Between the two jaws of a fin clamp lie two contact foils of opposite polarity, and something must keep them apart. The same piece should place the actuator tabs.

Requirements, from the clamp's centre:
- Both jaws are 40 x 80 mm with a central window of 17 x 66 mm.
- Eight tabs, 10 mm wide and 0.28 mm thick, enter from the long sides at y = ±10 and ±30 and reach in to x = ±10. They come out sideways when a fin is changed.
- Each foil is 0.1 mm thick. Both foils cross this part near the dowels; at the tabs, one presses on each face.
- The tabs, not this part, must take the clamp's force.
- M2.5 screws pass at x = ±16, y = 0 and ±20; 2 mm dowels at (8, 36.5) and (0, -36.5).
- 5.3 V at most between the foils, under water. Two a year.

Thickness decides this part. A tab between its two foils makes 0.28 + 0.2 = 0.48 mm. Where both foils cross the spacer, a 0.25 mm film makes 0.45 mm. The jaws therefore meet the tabs first, with 0.03 mm to spare.

Clear PET film comes in that gauge, insulates far beyond 5.3 V and lies flat. It is simply cut to the jaws' outline, window included.

Eight notches open to the long edges, each 10.4 mm wide and ending at x = ±9.8. That is 0.2 mm of play on each side and at the inner end of a tab: close enough to place it, loose enough to slide it out. A strip 1.3 mm wide remains behind each notch and keeps the film in one piece. Screws pass through 2.9 mm holes, while the dowels fit in 2.1 mm ones and set the film's position.

CAD program (CadQuery, mm):

```python
"""Insulating spacer. Film between the frames: it insulates the two foils, and its notches set the tabs."""

import cadquery as cq

STRIP_W = 10
STRIP_PITCH = 20
TAB_L = 10  # the bare end of a strip, in the clamp
STRIP_Y = [(k - 1.5) * STRIP_PITCH for k in range(4)]
FRAME_W = 40
FRAME_L = 80
FRAME_R = 1
WINDOW_W, WINDOW_L, WINDOW_R = 17, 66, 1.5
SCREW_X = 16
SCREW_HOLE = 2.9
SCREW_AT = [(side * SCREW_X, k * STRIP_PITCH) for side in (1, -1) for k in (-1, 0, 1)]
DOWEL_HOLE = 2.1
DOWEL_Y = (FRAME_L + WINDOW_L) / 4
DOWEL_AT = [(8, DOWEL_Y), (0, -DOWEL_Y)]  # out of line, so frames and foils go on one way only
SPACER_T, SPACER_PLAY = 0.25, 0.2  # with the foils that cross it, it is thinner than a tab with its pads, so the tabs take the screws' force


window = cq.Workplane("XY").rect(WINDOW_W, WINDOW_L).extrude(SPACER_T).edges("|Z").fillet(WINDOW_R)

spacer = (
    cq.Workplane("XY")
    .rect(FRAME_W, FRAME_L)
    .extrude(SPACER_T)
    .edges("|Z")
    .fillet(FRAME_R)
    .cut(window)
)

screw_holes = cq.Workplane("XY").pushPoints(SCREW_AT).circle(SCREW_HOLE / 2).extrude(SPACER_T)
dowel_holes = cq.Workplane("XY").pushPoints(DOWEL_AT).circle(DOWEL_HOLE / 2).extrude(SPACER_T)
notches = (
    cq.Workplane("XY")
    .rarray(FRAME_W, STRIP_PITCH, 2, len(STRIP_Y))
    .rect(2 * (TAB_L + SPACER_PLAY), STRIP_W + 2 * SPACER_PLAY)
    .extrude(SPACER_T)
)

result = spacer.cut(screw_holes).cut(dowel_holes).cut(notches)
```
